A six-legged desk robot needs a floor that steadies the lower end of each leg's vertical axis, carries the electronics and serves as the service door.

- Six leg pivots at (±54, 0) and (±30, ±69) mm from the centre. At each, a 4.4 mm bush passes through and turns ±40° with the leg.
- Each bush has a 5.8 mm flange below the plate. A screw from below holds the bush to the leg; with the screw out, the bush comes out downwards and frees the plate. The gap from the flange to the leg above it is 3.7 mm, and the plate must stay free in that gap.
- Each pivot pushes sideways with up to 6 N.
- Four M3 screws from below, at (±29.5, −32) and (±29.5, 39.5) mm, hold spacers with the controller and battery, about 120 g.
- It must come off downwards without disturbing the legs.
- Dry indoor use, 1,000 a year. The shop's presses take nothing over 60 mm.

Ten holes in a flat piece more than twice the moulding limit call for laser-cut sheet. Acrylic 3 mm thick leaves 0.7 mm of end play in the 3.7 mm gap, so sheet that runs a few tenths thick still lets the legs turn freely.

The pivot holes are 4.7 mm: 0.3 mm of play on the bush, and still 0.55 mm of overlap on the flange all round. The plate ends in a lobe of 4 mm radius at each pivot, which makes it 116 × 146 mm. That leaves 1.65 mm of sheet beside the hole. The 6 N side load puts only 6 / (2 × 1.65 × 3) = 0.6 MPa there, but a hard drop could crack it.

Shallow scallops run tangent from lobe to lobe, so the outline has no inside corners where a crack could start. The spacer holes are 3.2 mm.

CAD program (CadQuery, mm):

```python
"""Bottom plate."""

import math
import cadquery as cq

SHEET = 3  # all acrylic
M3_HOLE = 3.2
PIVOT_HOLE = 4.7
MID_X, CORNER_X, CORNER_Y, CORNER_ANGLE = 54, 30, 69, 45
BOTTOM_LOBE_R, BOTTOM_END_R = 4, 46
BOTTOM_SIDE_R = 90
SPACERS = [(x, y) for x in (-29.5, 29.5) for y in (-32, 39.5)]
ROWS = {"front": (CORNER_X, -CORNER_Y, -CORNER_ANGLE), "middle": (MID_X, 0, 0), "rear": (CORNER_X, CORNER_Y, CORNER_ANGLE)}
Z = cq.Vector(0, 0, 1)


class Leg:
    """Where the hip of one leg stands."""

    def __init__(self, side, row):
        self.side = side
        x, y, angle = ROWS[row]
        self.axis = cq.Vector(-x if side == "left" else x, y, 0)
        heading = math.radians(180 - angle if side == "left" else angle)
        self.tip = self.axis + cq.Vector(math.cos(heading), math.sin(heading), 0) * BOTTOM_LOBE_R


LEGS = [Leg(side, row) for side, row in (
    ("right", "front"), ("right", "middle"), ("right", "rear"),
    ("left", "rear"), ("left", "middle"), ("left", "front"))]  # anticlockwise from above

scallops = []  # each touches the lobes of two neighbouring hips
for leg, following in zip(LEGS, LEGS[1:] + LEGS[:1]):
    radius = BOTTOM_SIDE_R if following.side == leg.side else BOTTOM_END_R
    chord = following.axis - leg.axis
    outward = chord.normalized().cross(Z)
    centre = leg.axis + chord * 0.5 + outward * math.sqrt((radius + BOTTOM_LOBE_R) ** 2 - chord.Length ** 2 / 4)
    start, end = [hip.axis + (centre - hip.axis).normalized() * BOTTOM_LOBE_R for hip in (leg, following)]
    scallops.append((start, centre - outward * radius, end))

outline = cq.Workplane("XY").moveTo(scallops[0][0].x, scallops[0][0].y)
for k, (start, middle, end) in enumerate(scallops):
    following = (k + 1) % len(LEGS)
    outline = outline.threePointArc(middle, end).threePointArc(LEGS[following].tip, scallops[following][0])

result = (
    outline.close()
    .extrude(SHEET)
    .faces(">Z").workplane(origin=(0, 0, 0))
    .pushPoints([(leg.axis.x, leg.axis.y) for leg in LEGS])
    .hole(PIVOT_HOLE)
    .faces(">Z").workplane(origin=(0, 0, 0))
    .pushPoints(SPACERS)
    .hole(M3_HOLE)
)
```
